- Covers the lamp in a toy robot's waist: dark blue when off, an evenly lit badge when on.
- Datum: the flat rear land of the waist plate, at the badge's centre; x across, y up, z outward.
- Window in the plate: corners (±3, −8), (±10, 5.5), (±7, 8.5), and (0, 5) in the notch at the top. The plate's face is at z = 3, and the land behind is 2.6 mm wide.
- Behind: a 3 mm lamp at (0, −5.6), its tip at z = −3.6. A post of 3.4 mm stands at (0, −11).
- Fitted from behind, before the plate goes on the robot.
- Fingers may push on it; it must not fall inward or be scratched by the floor.
- Yearly need: 100,000.

Tinted polycarbonate passes the light and does not crack when a finger pushes on it. It is injection moulded in one piece.

The body fills the window with 0.1 mm of clearance a side. A flange behind it, 1.2 mm thick and 1.5 mm wider than the window all round, lies on the land and is cemented there. It also sets the depth. The flange ends 2.4 mm short of the lamp's tip and stays clear of the post.

Since the flange lies behind the land, only the cement holds the lens against a finger, and the joint's width counts. A push of 50 N at one corner falls on some 10 mm of its length. A joint 0.6 mm wide, 38 mm² in all, would take it on 6 mm², which makes 8 MPa and peels it open. At 1.5 mm the joint has 97 mm² in all and takes the push on 15 mm², or 3.3 MPa. An acrylic cement holds some 7 MPa on such plastics. A round cut of 4.4 mm keeps the flange clear of the post.

The front face lies at z = 2, so it is sunk 1 mm below the plate. A flat surface that reaches the plate does not reach the lens.

A single small lamp would show as a bright dot. Crossed grooves, 0.5 mm wide, 0.3 mm deep and 2.5 mm apart, cover the front and break up the light. They stop 0.7 mm short of the body's outline, which leaves a clean rim.

They do not light the badge evenly. They take up 29% of the front, and the lamp still shows between them and through their flat floors. It also stands close behind the lower tip, and the upper corners lie about 15 mm to the side, where little of its light falls. More lamps so close behind it would only show as more dots. With this lamp the badge stays uneven, so the lamp's designer is asked to put an edge-lit panel with a diffusing film in its place, as used behind small displays. It has the badge's outline, is 3 mm thick and is lit from its slanting sides. It lies on the robot's flat waist at z = −6, which leaves 1.8 mm to the flange, and its wires pass through the lamp's hole. The lens needs no change for it.

The model, in FreeCAD:

```python
"""Waist lens."""

import math
import FreeCAD as App
import Part
from FreeCAD import Vector

FIT = 0.1  # a side, between mouldings that locate each other
TALL = 60  # far beyond the lens


def flipped(points):
    return [(-x, y) for x, y in reversed(points)]


def both(points):
    """The points and their mirror images across X = 0, in order round an outline."""
    return list(points) + [p for p in flipped(points) if p[0]]


def beside(path, by, closed):
    """The line that runs by to the right of path, with mitred corners."""
    count, line = len(path), []
    for k, p in enumerate(path):
        legs = [(path[j % count], path[(j + 1) % count]) for j in (k - 1, k) if closed or 0 <= j < count - 1]
        normals = [((b[1] - a[1]) / math.dist(a, b), (a[0] - b[0]) / math.dist(a, b)) for a, b in legs]
        (ux, uy), (vx, vy) = normals[0], normals[-1]
        reach = by / (1 + ux * vx + uy * vy)
        line.append((p[0] + (ux + vx) * reach, p[1] + (uy + vy) * reach))
    return line


def grown(outline, by):
    area = sum(a[0] * b[1] - a[1] * b[0] for a, b in zip(outline, outline[1:] + outline[:1]))
    return beside(outline if area > 0 else outline[::-1], by, True)


def stroke(path, width):
    """The outline of a groove along path."""
    return beside(path, width / 2, False) + beside(path, -width / 2, False)[::-1]


def pad(outline, start, end):
    """The outline extruded from Z = start to Z = end."""
    points = [Vector(x, y, start) for x, y in outline]
    return Part.Face(Part.makePolygon(points + points[:1])).extrude(Vector(0, 0, end - start))


def column(at, d, start=-5):
    """A circle of diameter d, extruded right through the lens."""
    return Part.makeCylinder(d / 2, TALL - start, Vector(*at, start))


WAIST_PEGS = [(6, 12.5), (-6, 12.5), (0, -11)]
LENS = both([(3, -8), (10, 5.5), (7, 8.5), (0, 5)])
LENS_FLANGE, FLANGE_WIDE = 1.2, 1.5  # its thickness, and its width beyond the window, where the cement holds it

lens = pad(grown(LENS, FLANGE_WIDE), -LENS_FLANGE, 0).cut(column(WAIST_PEGS[2], 4.4))
lens = lens.fuse(pad(grown(LENS, -FIT), 0, 2)).removeSplitter()
grid = [pad(stroke([(x - way * 12, -18), (x + way * 12, 18)], 0.5), 1.7, 3) for x in range(-12, 13, 3) for way in (1, -1)]
grooves = grid[0].multiFuse(grid[1:]).removeSplitter().common(pad(grown(LENS, -0.8), 0, 4))
lens = lens.cut(grooves).removeSplitter()

result = lens
Part.show(result)
```
